- Closes the top of a walking robot's body and keeps its four walls in line. It comes off by hand at every change of cells.
- Datum: body centre, x forward, y left.
- Below: walls with outer faces at x 35 and −36, y ±29.5. Their tabs, 10 × 1.2 and 1 high, stand at x −20 and 15 on y ±28.1, and at y ±15 on x 33.6 and −34.6.
- Four 2.5 mm rods pass at x ±38, y ±25. Spacers 5.5 across press on the upper side there, tightened by hand; they also carry a roof with a 50 g load.
- A flat ribbon cable, up to 14 wide and 2 thick, comes up at x −16 on the centreline, its width across the body.
- Indoor use; 3,000 a year.

The load is small, so locating the walls decides the shape. Blind pockets in a thin plate are simplest to mould, and ABS does for indoor use.

The plate is 2 mm thick. Pockets 1.1 mm deep take the 1 mm tabs, so the walls' edges carry the clamping force and not the tabs; 0.9 mm of plate remains above. The pockets have 0.1 mm of play all round and flared mouths, because all eight tabs must find their way in together.

The outline reaches x −41.5 at the rear and y ±30.5, so the spacers stand fully on flat material. In front it runs out to a blunt nose. The rod holes are 2.7 mm. A slot 3 × 16 mm passes the ribbon. The outer edges are rounded by 0.7 mm for the hands that lift it off.

The part in CadQuery (millimetres):

```python
"""Top plate."""

import cadquery as cq

RIGHT, LEFT = -1, 1
SIDES = (RIGHT, LEFT)
BASE = (True, True, False)
WALL = 2
FRONT_X, REAR_X, SIDE_Y = 35, -36, 29.5
PLATE_T, PLATE_X, PLATE_Y, NOSE_X, NOSE_Y = 2, 41.5, 30.5, 49.5, 14
PLATE_CORNER, PLATE_EDGE = 1.5, 0.7
TAB_L, TAB_T, TAB_H, TAB_PLAY, TAB_LEAD = 10, 1.2, 1, 0.1, 0.3  # tabs that locate the panels in the plates
SIDE_TABS, END_TABS = (-20, 15), (-15, 15)
RIBBON_SLOT, RIBBON_X = (3, 16), -16  # way for an add-on's ribbon cable
TIE_X = 38
TIE_Y = 25
TIE_HOLE = 2.7
TIES = [(x, y) for x in (-TIE_X, TIE_X) for y in (-TIE_Y, TIE_Y)]


def plate_blank():
    return (
        cq.Workplane("XY")
        .polyline([(-PLATE_X, -PLATE_Y), (PLATE_X, -PLATE_Y), (NOSE_X, -NOSE_Y), (NOSE_X, NOSE_Y), (PLATE_X, PLATE_Y), (-PLATE_X, PLATE_Y)])
        .close()
        .extrude(PLATE_T)
        .edges("|Z")
        .fillet(PLATE_CORNER)
        .faces("|Z")
        .edges()
        .fillet(PLATE_EDGE)
        .faces(">Z")
        .workplane(origin=(0, 0, 0))
        .pushPoints(TIES)
        .hole(TIE_HOLE)
    )


def tab_places():
    inset = WALL - TAB_T / 2
    return [*[cq.Location((x, s * (SIDE_Y - inset), 0)) for x in SIDE_TABS for s in SIDES],
            *[cq.Location((x, y, 0), (0, 0, 90)) for x in (REAR_X + inset, FRONT_X - inset) for y in END_TABS]]


def tab_pockets():
    """On z = 0, going up; their mouths are flared."""
    long, wide = TAB_L + 2 * TAB_PLAY, TAB_T + 2 * TAB_PLAY
    mouth = cq.Workplane("XY").rect(long + 2 * TAB_LEAD, wide + 2 * TAB_LEAD).extrude(TAB_LEAD, taper=45)
    pocket = cq.Workplane("XY").box(long, wide, TAB_H + TAB_PLAY, centered=BASE).union(mouth).val()
    return cq.Workplane("XY").pushPoints(tab_places()).eachpoint(lambda place: pocket.moved(place), combine=True)


ribbon_slot = (
    cq.Workplane("XY", origin=(RIBBON_X, 0, 0))
    .rect(*RIBBON_SLOT)
    .extrude(PLATE_T)
    .edges("|Z")
    .fillet(1)
)

result = plate_blank().cut(tab_pockets()).cut(ribbon_slot)
```
